We need 10,000 rear ends a year for a 56.4 mm square stepper motor, to hold its bearing. Zero is the stator's rear face, measured backward.

The stator's bore is 34, and the rotor in it has 0.06 of air. The bearing, 22 outside, lies from -0.2 to 6.8 and must slide; a spring washer and shim behind it end at 8.5 and push with 30 N. The belt adds 17 N sideways. Coils, wiring and a board fill the room from radius 18 to an octagon 25.1 from axis to flats, up to 9.1, with soldered ends above.

Four M3 tie screws at (-15.3, 25) and every 90° reach 8.1 in. The encoder sits at 13, centred in a 12 mm bore, with two M2.5 screws 19.05 apart reaching 4 in. Leads leave at -X in a soft bush: neck radius 3.3, centred at 6.3, flanks opening 2° toward the stator.

Die-cast A380 gives the deep coil room and the lead slot in one shot. Apart from the screw holes, only faces that locate something are cut. Seat (22.007 JS6) and spigot (34 js6, 1 high) are turned in one holding, true within 0.021, because any offset comes straight out of the 0.06 air gap.

The floor is 2.3 behind the coils but 4.5 behind the bearing, where the M2.5 screws need their 4 mm of thread. The tie screws thread straight into the casting, with 8.1 mm engaged, so no nuts are needed.

The lead slot is a U, open toward the stator. The bush drops in from that side, and the stator then shuts it in. Its 2° flanks are also the die's draft. A ring groove 7.4 deep keeps the bearing boss from being one thick lump.

The model, in CadQuery:

```python
"""Rear cap."""

import math
import cadquery as cq

FRAME = 56.4
CORNER_D = 64.2  # circle that cuts the corners
NOTCH = 19.2  # from the axis to the flutes that clear the mounting screws
NOTCH_R = 3
TIE_AT = (-15.3, 25)  # one of four tie screws, set like a pinwheel
TIE_D = 3
FRONT_L = 9
DRAFT_OUT, DRAFT_IN = 1, 2
FACE_STOCK, SEAT_STOCK = 0.6, 0.4  # turned off the castings
ROOM_FLAT, ROOM_DIAGONAL = 26.3, 25.7  # from the axis to the walls of the coil room
SPIGOT_D, SPIGOT_H, SPIGOT_RUN = 34, 1, 0.5  # a light push fit, which centres the cap in the stator's bore
SEAT_D = 22.007  # middle of H6: a 608's outer ring slides, and the magnets' pull has little play to take up
GROOVE_IN, GROOVE_OUT, GROOVE_DEEP = 12.6, 15.7, 8  # cores the bearing boss
CAST_R, LEAD_IN = 0.8, 0.3
REAR_L = 13
REAR_FLOOR, SEAT_FLOOR = 2.3, 4.5  # behind the coils and behind the bearing
ENCODER_CIRCLE, ENCODER_SCREW = 19.05, 2.5  # two M2.5, the usual encoder pattern
ENCODER_SEAT_D = 12
BUSH_Z = 6.3  # behind the stack
BUSH_NECK_R = 3.3
BUSH_WALL = 2.3
SHEET = 0.5
STATOR_SHEETS = 111
STACK_L = STATOR_SHEETS * SHEET
STACK_END = FRONT_L + STACK_L
MOTOR_L = STACK_END + REAR_L
REAR_SEAT_END = MOTOR_L - SEAT_FLOOR


def tan(degrees):
    return math.tan(math.radians(degrees))


def turned(point, degrees):
    a = math.radians(degrees)
    return (point[0] * math.cos(a) - point[1] * math.sin(a), point[0] * math.sin(a) + point[1] * math.cos(a))


TIES = [turned(TIE_AT, 90 * k) for k in range(4)]
ENCODER_HOLES = [(0, ENCODER_CIRCLE / 2), (0, -ENCODER_CIRCLE / 2)]


def frame_outline(grow=0):
    """The body's section: a square with cut and fluted corners."""
    flute = 20
    spacing = 2 * (NOTCH + grow) + flute
    notch = cq.Workplane("XY").rect(flute, flute).val()
    notch = notch.fillet2D(NOTCH_R - grow, notch.Vertices())
    return (
        cq.Sketch()
        .rect(FRAME + 2 * grow, FRAME + 2 * grow)
        .circle(CORNER_D / 2 + grow, mode="i")
        .rarray(spacing, spacing, 2, 2)
        .face(notch, mode="s")
        .reset()
    )


def octagon(flat, diagonal, radius):
    return (
        cq.Sketch()
        .rect(2 * flat, 2 * flat)
        .rect(2 * diagonal, 2 * diagonal, angle=45, mode="i")
        .vertices()
        .fillet(radius)
        .reset()
    )


def bush_slot(radius):
    """A U that is open toward the stack, drawn with Y along the shaft; its flanks have the cap's draft."""
    x, y = turned((radius, 0), DRAFT_IN)
    below = 1
    foot = x + (BUSH_Z + y + below) * tan(DRAFT_IN)
    return (
        cq.Workplane("YZ")
        .workplane(offset=-FRAME / 2 - 1)
        .moveTo(-foot, -below)
        .lineTo(foot, -below)
        .lineTo(x, BUSH_Z + y)
        .threePointArc((0, BUSH_Z + radius), (-x, BUSH_Z + y))
        .close()
        .extrude(BUSH_WALL + 2)
    )


def coil_room(deep):
    """The hollow of a cap round its bearing boss, from its open side at z = 0 to the floor."""
    boss = SPIGOT_D / 2 + SEAT_STOCK + SPIGOT_H * tan(DRAFT_IN)
    return (
        cq.Workplane("XY")
        .placeSketch(octagon(ROOM_FLAT, ROOM_DIAGONAL, 2))
        .extrude(deep, taper=DRAFT_IN)
        .cut(cq.Workplane(obj=cq.Solid.makeCone(boss, boss + deep * tan(DRAFT_IN), deep)))
        .faces(">Z")
        .edges()
        .fillet(CAST_R)
    )


def boss_cores(seat, below):
    """What the die leaves open in a bearing boss, from its tip at z = 0: a ring groove, the seat, and the (radius, depth) steps below it."""
    lean, groove = tan(DRAFT_IN), GROOVE_DEEP
    radius = SEAT_D / 2 - SEAT_STOCK + 0.1
    steps, at = [(radius, 0), (radius - seat * lean, seat)], seat
    for radius, deep in below:
        steps += [(radius, at), (radius - (deep - at) * lean, deep)]
        at = deep
    ring = (
        cq.Sketch()
        .polygon([(GROOVE_IN, 0), (GROOVE_OUT, 0), (GROOVE_OUT - groove * lean, groove), (GROOVE_IN + groove * lean, groove), (GROOVE_IN, 0)])
        .vertices(">Y")
        .fillet(CAST_R)
        .reset()
    )
    bore = (
        cq.Sketch()
        .polygon([(0, 0), *steps, (0, at), (0, 0)])
        .vertices(cq.NearestToPointSelector((*steps[1], 0)))
        .fillet(CAST_R)
        .reset()
    )
    return cq.Workplane("XZ").placeSketch(ring, bore).revolve(360, (0, 0, 0), (0, 1, 0))


def cap_turning(seat_end):
    """What the lathe takes off a cap's stator side, whose face is z = 0: face, spigot and bearing seat."""
    tip, far, spigot, seat = -SPIGOT_H, -SPIGOT_H - 2 * FACE_STOCK, SPIGOT_D / 2, SEAT_D / 2
    return (
        cq.Workplane("XZ")
        .polyline([
            (0, seat_end), (0, far), (FRAME, far), (FRAME, 0), (GROOVE_OUT + 4, 0), (GROOVE_OUT + 4, SPIGOT_RUN), (spigot, SPIGOT_RUN),
            (spigot, tip + LEAD_IN), (spigot - LEAD_IN, tip), (seat + LEAD_IN, tip), (seat, tip + LEAD_IN), (seat, seat_end),
        ])
        .close()
        .revolve(360, (0, 0, 0), (0, 1, 0))
    )


def rear_cap_skin():
    return (
        cq.Workplane("XY", origin=(0, 0, -FACE_STOCK))
        .placeSketch(frame_outline(FACE_STOCK * tan(DRAFT_OUT)))
        .extrude(REAR_L + FACE_STOCK, taper=DRAFT_OUT)
        .faces(">Z")
        .edges()
        .chamfer(0.5)
    )


def rear_cap_casting():
    """Parted at the front of the stock on its stator face, which is z = 0."""
    tip = SPIGOT_H + FACE_STOCK
    seat = tip + REAR_SEAT_END - STACK_END - SEAT_STOCK
    spigot = SPIGOT_D / 2 + SEAT_STOCK
    spigot_stock = cq.Solid.makeCone(spigot, spigot + SPIGOT_H * tan(DRAFT_IN), SPIGOT_H, pnt=cq.Vector(0, 0, -tip))
    cores = boss_cores(seat, [(ENCODER_SEAT_D / 2 - SEAT_STOCK + 0.1, tip + REAR_L)])
    return (
        rear_cap_skin()
        .cut(coil_room(REAR_L + FACE_STOCK - REAR_FLOOR).translate((0, 0, -FACE_STOCK)))
        .union(cq.Workplane(obj=spigot_stock))
        .cut(cores.translate((0, 0, -tip)))
        .cut(bush_slot(BUSH_NECK_R))  # for the lead bush
    )


result = (
    rear_cap_casting()
    .cut(cap_turning(REAR_SEAT_END - STACK_END))
    .faces(">Z")
    .workplane(origin=(0, 0, REAR_L))
    .hole(ENCODER_SEAT_D)
    .pushPoints(TIES)
    .hole(TIE_D)
    .pushPoints(ENCODER_HOLES)
    .hole(ENCODER_SCREW)
)
```
